People board a flight simulator across an open deck, and posts carry the guardrail round it.

- A post stands on a steel joist whose top is 10 mm below the deck's walking surface. The floor plate has a notch at each post, 84 mm wide and reaching 42 mm inward from the post's centre. It is open at the deck's edge, where a steel fascia, level with the walking surface, stands 32.6 mm from that centre.
- Two steel rail tubes of 34 mm meet the post, centred 590 and 1,150 mm above the walking surface. At corner posts one pair arrives square to the post and the other at 45°. Two of the posts also carry a 12 kg gate between them.
- ISO 14122-3 applies: 480 N sideways at the top rail, with no more than 30 mm of give.
- The top must not be sharp or let water in.
- Rails and post are joined for good and painted together.
- We need 200 a year.

Rails arrive from several directions, so a square tube suits: each meets a flat face and needs only a plain or mitred cut. I choose 60 × 60 × 3 mm in S355, which welds to the joist and the rails. It passes the 84 mm notch with 12 mm to spare on three sides, for floor plates that are slightly out of line, and clears the fascia on the fourth by 2.6 mm.

With the top rail at 1,140 mm, as I ask below, the load acts 1,150 mm above the weld. 480 N × 1,150 mm over a section modulus of about 11,700 mm³ gives 47 MPa, far below yield. The post bends by about 3.3 mm, a small part of the 30 mm allowed.

It is 1,200 mm long, so it ends 1,190 mm above the walking surface. That leaves 33 mm above the top rail for its weld, and an open end for a standard plastic plug, which covers the edge and keeps water out.

Both ends are sawn square and there are no holes, so all ten posts are the same.

Rails at 590 and 1,150 mm with nothing below them miss ISO 14122-3, which allows no opening over 500 mm and asks for a toe plate: 526 mm is open between the rails and 573 mm below the lower one. So I ask the rails' designer, before anything is welded, to centre them 615 and 1,140 mm above the walking surface, and to add a steel toe plate, 100 mm high and 5 mm thick, below all rails, 10 mm above that surface, including the 300 mm rail ends ahead of the two foremost posts; the gate has its own. That leaves openings of 491 and 488 mm. The toe plates are welded to the post's flat faces, as the rails are, so its shape suits both.

The part in CadQuery (millimetres):

```python
"""Guard post, lying along x: its foot on the joist is at x = 0, and the deck's walking surface at x = 10."""

import cadquery as cq

FLOOR_T = 10
w, h, wall, r = 60, 60, 3, 6
POST_HEIGHT = 1190

length = POST_HEIGHT + FLOOR_T

bore = (
    cq.Workplane("YZ")
    .rect(w - 2 * wall, h - 2 * wall)
    .extrude(length)
    .edges("|X")
    .fillet(r - wall)
)

result = (
    cq.Workplane("YZ")
    .rect(w, h)
    .extrude(length)
    .edges("|X")
    .fillet(r)
    .cut(bore)
)
```
